Each propeller shaft of a small quadcopter is driven by a gear that turns it at 1/5.73 of the motor's speed. The motor's PA6 pinion has 11 teeth of module 0.3, 20 degrees, shifted by +0.3, and its axis is 11.1 mm away. With z zero at the underside of the lower bearing, a ring of 2 x 4 mm, the pinion spans z -3.9 to -0.5, and the shaft's head has its upper face at z -3.5. The shaft is 2 mm, with a knurl 2.1 mm over. The motor's seat overhangs the gear at z -0.3, and the housing is 21.4 mm across. Expect 7.3 mN m at up to 5,800 rpm, with 0.66 N of lift passing from the shaft's head through the gear into the bearing. 400,000 a year.

The ratio asks for 63 teeth, and the pinion's shift for -0.3 here, which keeps the centre distance at 11.1 mm. That gives 19.3 mm over the tips.

At the pitch radius of 9.45 mm the tooth force is 7.3 / 9.45 = 0.77 N. On a face of 2.3 mm that is 0.77 / (2.3 x 0.3) = 1.1 MPa before the form factor, and under 4 MPa with one of 0.3. Moulded acetal carries this easily, and it slides well on the PA6 pinion.

Strength to spare lets me take mass out: a dish leaves a 0.9 mm web, with five 3.6 mm holes.

The hub rises above the rim, to 0.15 mm below the bearing, so the lift goes in there while the teeth stay clear of the motor's seat. It is 3.8 mm across, inside the bearing's 4 mm. The 2.0 mm bore is pressed over the knurl.

The part in build123d (millimetres):

```python
"""Main gear. The underside of the lower bearing, the brief's z zero, is at z = 67.2 here."""

import math
from build123d import *

MODULE = 0.3
GEAR_TEETH = 63
SHIFT = 0.3
BACKLASH = 0.05
GEAR_Z, GEAR_H, GEAR_HUB_Z = 63.7, 2.3, 67.05
SHAFT_D = 2
BUSH_D = 4


def post(d, z0, z1, at=((0, 0),), draft=0.9, mode=Mode.ADD):
    """Round posts or cored holes, d across at z1 and wider toward z0."""
    height = abs(z1 - z0)
    with Locations(*[Location((x, y, z0), (0 if z1 > z0 else 180, 0, 0)) for x, y in at]):
        if draft:
            Cone(d / 2 + height * math.tan(math.radians(draft)), d / 2, height, align=UP, mode=mode)
        else:
            Cylinder(d / 2, height, align=UP, mode=mode)


UP = (Align.CENTER, Align.CENTER, Align.MIN)
CUT = Mode.SUBTRACT


def gear_outline(teeth, shift, z):
    """Involute teeth, 20 degrees, with a tooth on +x."""
    pitch, pressure = MODULE * teeth / 2, math.radians(20)
    base, tip, root = pitch * math.cos(pressure), pitch + MODULE * (1 + shift), pitch - MODULE * (1.4 - shift)
    involute = lambda a: math.tan(a) - a
    half = lambda r: (MODULE * (math.pi / 2 + 2 * shift * math.tan(pressure)) - BACKLASH) / (2 * pitch) + involute(pressure) - involute(math.acos(min(base / r, 1)))
    spot = lambda r, a: (r * math.cos(a), r * math.sin(a), z)
    edges, step = [], 2 * math.pi / teeth
    for k in range(teeth):
        up, down = ([spot(r, k * step + way * half(r)) for r in (root, (root + tip) / 2, tip)] for way in (-1, 1))
        edges += [Edge.make_three_point_arc(*up), Edge.make_line(up[2], down[2]), Edge.make_three_point_arc(*down[::-1]),
                  Edge.make_line(down[0], spot(root, (k + 1) * step - half(root)))]
    return Face(Wire(edges))


with BuildPart() as gear:
    extrude(gear_outline(GEAR_TEETH, -SHIFT, GEAR_Z), GEAR_H, dir=(0, 0, 1))
    post(MODULE * GEAR_TEETH - 2.9, GEAR_Z + GEAR_H + 1, GEAR_Z + 0.9, draft=2, mode=CUT)
    post(BUSH_D - 0.2, GEAR_Z + 0.5, GEAR_HUB_Z, draft=1)
    with PolarLocations(5, 5):
        post(3.6, GEAR_Z - 1, GEAR_Z + 2, draft=0, mode=CUT)
    post(SHAFT_D, GEAR_Z - 1, GEAR_HUB_Z + 1, draft=0, mode=CUT)
    chamfer(gear.edges().filter_by(GeomType.CIRCLE).group_by(Axis.Z)[0].sort_by(SortBy.LENGTH).filter_by(lambda e: abs(e.radius - SHAFT_D / 2) < 1e-6), 0.25)

result = gear.part
```
